Each slot of a motor's stator needs insulation between copper and steel. The winding is fed from a 200 V class inverter.

The steel core is 140 mm long. Measured from the motor's centre, a slot runs from radius 47 to 65 mm and widens from 4.0 to 7.2 mm, with 0.8 mm corners at its floor. A 2.4 mm mouth opens toward the centre. A strip 3.9 mm wide closes the mouth after winding and fills radius 47.03 to 48.03.

Every slot takes 54 round wires of 0.9 mm copper, fed in through the mouth. A paper strip 4.7 mm wide parts them into two layers at radius 57.55. The coils bend away at both ends of the core, where its edge could cut them. Varnish later bonds everything. A switch stops the motor at 140 °C. With 36 slots a motor, we need 108,000 pieces a year.

The liner is aramid paper, which can be folded into a long channel and cut off. That suits 108,000 simple pieces a year.

The channel follows the slot's flanks and floor with 0.03 mm of play, and stays open toward the mouth so that the wires can drop in. It ends at radius 48.06, just beyond the closing strip.

The wall is 0.5 mm. That leaves about 75 mm² inside for 34 mm² of copper, a fill of 46%, which still allows winding through the mouth. The length is 146 mm, so 3 mm stands out at each end and keeps the bending coils off the core's edge.

Polyester film could be drawn to the same channel, but it is usually rated for about 130 °C in steady use, below the switch's 140 °C. A heat run at rated load couldn't clear it, because an overload may hold the slots just under 140 °C without a stop, 10 °C too hot for the film. Aramid paper stands 180 °C and more in steady use, at least 40 °C above the switch.

The model, in CadQuery:

```python
"""Slot liner."""

import math
import cadquery as cq

CORE_L = 140
SLOTS = 36
TOOTH_W = 4.2
SLOT_TOP = 47
SLOT_FLOOR = 65
SLOT_R = 0.8
LINER_T = 0.5  # aramid paper, for 180 C and more in steady use
LINER_CUFF = 3
WEDGE_T = 1
SLOT_PLAY = 0.03


def slot_half(x):
    """Half the slot's width between parallel teeth, at x from the axis."""
    half = math.pi / SLOTS
    return x * math.tan(half) - TOOTH_W / 2 / math.cos(half)


LINER_TOP, LINER_FLOOR = SLOT_TOP + WEDGE_T + 2 * SLOT_PLAY, SLOT_FLOOR - SLOT_PLAY
LINER_L = CORE_L + 2 * LINER_CUFF


def liner_body(inset):
    """The slot's flanks and floor, moved in by inset, and open toward the bore."""
    side, floor = SLOT_PLAY + inset, LINER_FLOOR - inset
    half = lambda x: slot_half(x) - side / math.cos(math.pi / SLOTS)
    return (
        cq.Workplane("XY")
        .polyline([(LINER_TOP, -half(LINER_TOP)), (floor, -half(floor)), (floor, half(floor)), (LINER_TOP, half(LINER_TOP))])
        .close()
        .extrude(LINER_L)
        .faces(">X")
        .edges("|Z")
        .fillet(SLOT_R - inset)
    )


liner = liner_body(0).cut(liner_body(LINER_T))

result = liner
```
